An 08B chain (pitch 12.7) ties two adjusting screws 2,349.5 mm apart, on sprockets of 30.5 pitch radius. A plastic roller inside the loop pushes the lower run down to take out slack. You design what holds the roller's axle; we need 80 a year.

Datum: the first screw's axis, and the front face of the frame rail above it. The roller runs 150 beside the screw. The chain's pitch line passes 21.9 from its centre. With a new chain it stands 66 below the screw. Allow four pitches of wear, and some slack for fitting.

The axle has an M8 stud and a shoulder that seats 40 behind the rail's face. The rail's underside is 80 above the screw's axis and 40 deep. The machine's floor lies 223 below the axis. Chain load on the roller: 120 N upward, up to 50 from the shoulder's seat.

Four pitches are 50.8 mm of chain. Pushing the roller from 66 to 156 below the screw lengthens the loop by 53 mm, so the slot ends there. It begins at 46, which gives about 6 mm of slack to lay the chain on.

The bracket is a flat bar of S235, 50 wide and 10 thick, welded under the rail with its rear face level with the flange's edge, where the axle's shoulder seats. The slot is 9 mm wide for the M8 stud; the nut clamps the axle anywhere along it. The lower end stops 176 below the screw, 47 above the floor, and has 10 mm corner radii.

The 120 N act up to 55 mm from the bar's middle. That is 6.6 N m on a section weakened by the slot, or about 10 MPa. Laser cutting makes outline and slot in one go, with no machining.

The model, in FreeCAD:

```python
"""Tensioner bracket. Its roller is pushed down the slot, on the lower run close to a sprocket, until the tie chain has no slack.

x = 0 in the slot's middle, 150 beside the screw; y = 0 on the rail's front face; z = 0 on the ground, 605 below the screw's axis.
"""

import FreeCAD as App
import Part
from FreeCAD import Vector

REAR = Vector(0, 1, 0)
CLEAR = {4: 4.5, 5: 5.5, 6: 6.6, 8: 9, 10: 11, 12: 13.5}  # ISO 273 clearance holes
BED_TOP = 760
CHANNEL_W = 75
CHANNEL_D = 40
TOP_RAIL_Z = BED_TOP - CHANNEL_W
SCREW_Z = 605
BRACKET_T = 10
TENSIONER_SLOT = (46, 156)


def hanging_bracket(low):
    """A flat bar under the top rail, for an axle as low as this."""
    bottom = round(low) - 20
    bar = Part.makeBox(50, BRACKET_T, TOP_RAIL_Z - bottom, Vector(-25, CHANNEL_D - BRACKET_T, bottom))
    corners = [
        e for e in bar.Edges
        if abs(e.CenterOfMass.z - bottom) < 0.01 and abs(abs(e.CenterOfMass.x) - 25) < 0.01
    ]
    return bar.makeFillet(10, corners)


def slot(z0, z1, width):
    """Upright slot through the bar, from end centre z0 up to end centre z1."""
    r = width / 2
    y = CHANNEL_D - BRACKET_T
    outline = Part.Wire([
        Part.LineSegment(Vector(r, y, z0), Vector(r, y, z1)).toShape(),
        Part.Arc(Vector(r, y, z1), Vector(0, y, z1 + r), Vector(-r, y, z1)).toShape(),
        Part.LineSegment(Vector(-r, y, z1), Vector(-r, y, z0)).toShape(),
        Part.Arc(Vector(-r, y, z0), Vector(0, y, z0 - r), Vector(r, y, z0)).toShape(),
    ])
    return Part.Face(outline).extrude(REAR * BRACKET_T)


part = hanging_bracket(SCREW_Z - TENSIONER_SLOT[1])
part = part.cut(slot(SCREW_Z - TENSIONER_SLOT[1], SCREW_Z - TENSIONER_SLOT[0], CLEAR[8]))

result = part
Part.show(result)
```
